The long first link of a robot hand's thumb swings on a 2 mm pin in a root lug 17.2 mm wide and carries the tip, whose tongue is as wide, on a second 2 mm pin 60 mm further out. Between them it has to house a 10 mm screw actuator, a flat coupling link and a 3.2 mm return spring; with x toward the thumb's back and lengths from the first pin toward the tip, the actuator's pins lie at (5.6, 0.4) and (3.8, 57.4) and the link's root pin at (−4.5, −1.5), all three pushed in from the side past this part. The spring hooks on the pin at (3.8, 57.4) and needs an anchor here, 15.5 mm from it; up to 150 N pass along the thumb, which should look like a finger, and 400 are made a year.

A slim hollow shape with openings on several sides suits sintered PA12, which needs no draft or cores.

The link is two side walls 17.8 mm apart, so lug and tongue have 0.3 mm of play on each side. A pad on the gripping side and a back join them. Both stop short of the joints, where lug and tip have to swing. A shallow groove, 11 mm in diameter, in the back's inside makes room for the 10 mm actuator.

The walls are about 3 mm thick in the middle and 2.1 mm at the tip's joint. There 150 N on a 2 mm pin press with 150 / (2 × 2 × 2.1) = 18 MPa, which nylon bears.

Holes for the two joint pins and the spring's anchor, at (−3.6, 43.8), are reamed to 2 mm. The other three pins only pass through, so their holes are 2.4 mm.

Two shallow seams and four blind dimples are for looks.

The part in build123d (millimetres):

```python
"""Thumb body. The first pin runs along y through the origin, and lengths toward the tip count along -z."""

import math
from bisect import bisect
from collections import namedtuple
from itertools import accumulate
from build123d import *

THUMB_SEAMS = (12, 42)
PIN = 2
KNURL_PASS = 2.4
PHALANX = {"short": 27, "long": 33, "thumb": 60}
LINK_ROOT = (-4.5, 1.5)
LINK_TIP = (3.8, 2.6)
ACTUATOR_D = 10
THUMB_ANCHOR = (5.6, -0.4)
Digit = namedtuple("Digit", "link_y spring_y slot eye anchor_x wire coils free fitted")
DIGITS = {"Finger": Digit(-1.5, 1.1, 2.8, 4.6, 2.6, 0.4, 22, 14, 17), "Thumb": Digit(6, -5.3, 7, 3.5, -3.6, 0.5, 18, 14, 17.5)}
THUMB_INSIDE = 17.8
METACARPAL = [(7, 7, -10.5, 10.5, 3, 1), (0, 9.5, -11.5, 11.5, 3.6, 2), (-20, 11.5, -12, 12, 3.6, 2.5), (-45, 10.5, -11.5, 11.5, 4, 2.6), (-60, 8.5, -11, 11, 4.4, 1.5), (-65, 5.5, -10.8, 10.8, 4.4, 0.5)]
THUMB_ARCH = -6.5, (6.5, -1, 5)  # the thumb's back ends at its root where it is still 0.9 thick
PITCH = {2: 0.4, 2.5: 0.45, 3: 0.5, 4: 0.7, 5: 0.8, 6: 1, 8: 1.25}
X, Y, Z = Vector(1, 0, 0), Vector(0, 1, 0), Vector(0, 0, 1)
Drilling = namedtuple("Drilling", "at along d depth kind bore sink", defaults=("through", None, 0))


def rod(d, length, at=(0, 0, 0), along=Z):
    return Solid.make_cylinder(d / 2, length, Plane(at, z_dir=along))


def block(x0, x1, y0, y1, z0, z1):
    return Solid.make_box(abs(x1 - x0), abs(y1 - y0), abs(z1 - z0), Plane((min(x0, x1), min(y0, y1), min(z0, z1))))


def outline(points, plane=Plane.XY):
    """A face through corners (u, v) or (u, v, radius)."""
    face = Face(Wire.make_polygon([p[:2] for p in points]))
    for p in points:
        if len(p) > 2:
            face = face.fillet_2d(p[2], [face.vertices().sort_by_distance(p[:2])[0]])
    return plane * face


def prism(points, axis, start, end):
    """An outline drawn out along "x" (its corners are y, z), "y" (x, z) or "z" (x, y)."""
    plane, along = {"x": (Plane.YZ, X), "y": (Plane.XZ, Y), "z": (Plane.XY, Z)}[axis]
    return Solid.extrude(outline(points, plane).translate(along * start), along * (end - start))


def broken(profile):
    """A turned profile of (diameter, z) or (diameter, z, chamfer), as corners (radius, z)."""
    corners, out = [Vector(p[0] / 2, p[1]) for p in profile], []
    for k, p in enumerate(profile):
        here, beside = corners[k], (corners[k - 1], corners[(k + 1) % len(corners)])
        out += [here + (other - here).normalized() * p[2] for other in beside] if len(p) > 2 else [here]
    return [(round(p.X, 4), round(p.Y, 4)) for p in out]


def half_section(profile):
    return outline(broken(profile), Plane.XZ)


def turned(profile):
    return Solid.revolve(half_section(profile), 360, Axis.Z)


def drilled_depth(hole):
    return hole.depth + {"tap": 2 * PITCH.get(hole.d, 1), "ream": 0.6}.get(hole.kind, 0)


def cutter(hole):
    through = 0.2 * ("through" in hole.kind)
    top = [(0, hole.bore[1]), (hole.bore[0], hole.bore[1]), (hole.bore[0], 0), (hole.d, 0)] if hole.bore else [(0, 0.2), (hole.d, 0.2)]
    if hole.sink:
        top = [(0, 0), (hole.sink, 0), (hole.d, (hole.d - hole.sink) / 2)]
    core = {"tap": hole.d - PITCH.get(hole.d, 1), "ream": hole.d - 0.2}.get(hole.kind)
    end = [(core, -hole.depth), (core, -drilled_depth(hole)), (0, -drilled_depth(hole))] if core else [(0, -hole.depth - through)]
    return Plane(hole.at, z_dir=-Vector(hole.along)).location * turned([*top, (hole.d, -hole.depth - through), *end])


def drill(holes):
    add([cutter(h) for h in holes], mode=Mode.SUBTRACT)


def cut(*shapes):
    for shape in shapes:
        add(shape, mode=Mode.SUBTRACT)


def even(rows, count):
    """Rows at even steps, on curves that pass through the given ones and never overshoot them."""
    steps = [math.hypot(b[0] - a[0], max(abs(v - u) for u, v in zip(a[1:], b[1:]))) for a, b in zip(rows, rows[1:])]
    rates = [[(v - u) / h for u, v in zip(a, b)] for a, b, h in zip(rows, rows[1:], steps)]
    slopes = [rates[0], *([2 * p * q / (p + q) if p * q > 0 else 0 for p, q in zip(a, b)] for a, b in zip(rates, rates[1:])), rates[-1]]
    out = []
    for i in range(count):
        s, k = i * sum(steps) / (count - 1), 0
        while k < len(steps) - 1 and s > steps[k]:
            s, k = s - steps[k], k + 1
        t, h = s / steps[k], steps[k]
        out.append([(1 + 2 * t) * (1 - t) ** 2 * a + t * (1 - t) ** 2 * h * p + t * t * (3 - 2 * t) * b + t * t * (t - 1) * h * q for a, b, p, q in zip(rows[k], rows[k + 1], slopes[k], slopes[k + 1])])
    return out


def oval(z, half, front, back, full, shift, count=28):
    """A section between an ellipse and a rectangle."""
    power = lambda v: math.copysign(abs(v) ** (2 / full), v)
    fine = [(power(math.sin(k * math.tau / 800)), power(math.cos(k * math.tau / 800))) for k in range(801)]
    run = [0, *accumulate(math.dist(a, b) for a, b in zip(fine, fine[1:]))]
    spots = [(bisect(run, s := run[-1] * (k + 0.5) / count) - 1, s) for k in range(count)]
    unit = [[a + (b - a) * (s - run[i]) / (run[i + 1] - run[i]) for a, b in zip(fine[i], fine[i + 1])] for i, s in spots]
    points = [(shift + half * u, (front + back) / 2 + (back - front) / 2 * v, z) for u, v in unit]
    return Wire([Edge.make_spline(points, periodic=True, parameters=list(range(count + 1)))])


def flowing(rows, count=22):
    return Solid.make_loft([oval(*row) for row in even(rows, count)])


def within(rows, wall, inward, ends=(-1, -1)):
    """The rows of the room behind a wall. inward: how each column moves; ends: 1 closes the top or bottom, -1 leaves it open."""
    out = []
    for k, row in enumerate(rows):
        a, b = rows[max(k - 1, 0)], rows[min(k + 1, len(rows) - 1)]
        end = ends[0] if k == 0 else ends[1] if k == len(rows) - 1 else 0
        lean = lambda i: 0.5 if end > 0 else math.hypot(1, (b[i] - a[i]) / (b[0] - a[0]))
        z = row[0] + (wall if end > 0 else -0.5 * bool(end)) * (-1 if k == 0 else 1)
        out.append((z, *(row[i] + wall * share * lean(i) for i, share in enumerate(inward, 1))))
    return out


OVAL_INWARD = (-1, 1, -1, 0, 0)


def mirrored(points):
    return [*points, *((-p[0], *p[1:]) for p in points[::-1])]


def pin_holes(places, half, d=PIN):
    """Pins run in reamed holes; a wider one only lets a pin through."""
    return [Drilling(Vector(x, -half, z), Y, d, 2 * half, "ream through" if d == PIN else "through") for x, z in places]


digit = lambda kind: "Thumb" if kind == "thumb" else "Finger"


def tip_pin_at(kind):
    return Vector(LINK_TIP[0], 0, LINK_TIP[1] - PHALANX[kind])


def spring_anchor(kind):
    """The pin in a finger's base that its return spring is hooked on; the other hook is on the coupling link's pin in the tip."""
    d = DIGITS[digit(kind)]
    return d.anchor_x, tip_pin_at(kind).Z + math.sqrt((d.fitted - PIN) ** 2 - (LINK_TIP[0] - d.anchor_x) ** 2)


THUMB_BODY_HOLES = pin_holes([(0, 0), spring_anchor("thumb"), (0, -PHALANX["thumb"])], 12) + pin_holes([LINK_ROOT, THUMB_ANCHOR, tuple(tip_pin_at("thumb"))[::2]], 12, KNURL_PASS)
THUMB_MARKS = [Drilling(Vector(x, side * 12, -THUMB_SEAMS[1] - 4), -Y * side, 2, 1.4, "blind") for x in (1, 7) for side in (1, -1)]  # two sunk screw heads on each side

long, half = PHALANX["thumb"], THUMB_INSIDE / 2
with BuildPart() as thumb:
    add(flowing(METACARPAL, 14))
    cut(prism([(-20, 20), (10.4, 20), (10.4, 12 - long), (20, 8 - long), (20, -80), (-20, -80), (-20, 9 - long), (-5.4, 9 - long), (-5.4, -11), (-20, -11)], "y", -half, half))
    cut(prism(mirrored([(half, 20), (half, THUMB_ARCH[0]), THUMB_ARCH[1]]), "x", 10, 20))
    cut(rod(ACTUATOR_D + 1, long, (THUMB_ANCHOR[0] - 0.3, 0, 10), -Z))
    cut(*(block(-20, 20, -20, 20, -seam, -seam - 0.8) - flowing(within(METACARPAL, 0.4, OVAL_INWARD), 14) for seam in THUMB_SEAMS))
    drill(THUMB_BODY_HOLES + THUMB_MARKS)

result = thumb.part
```
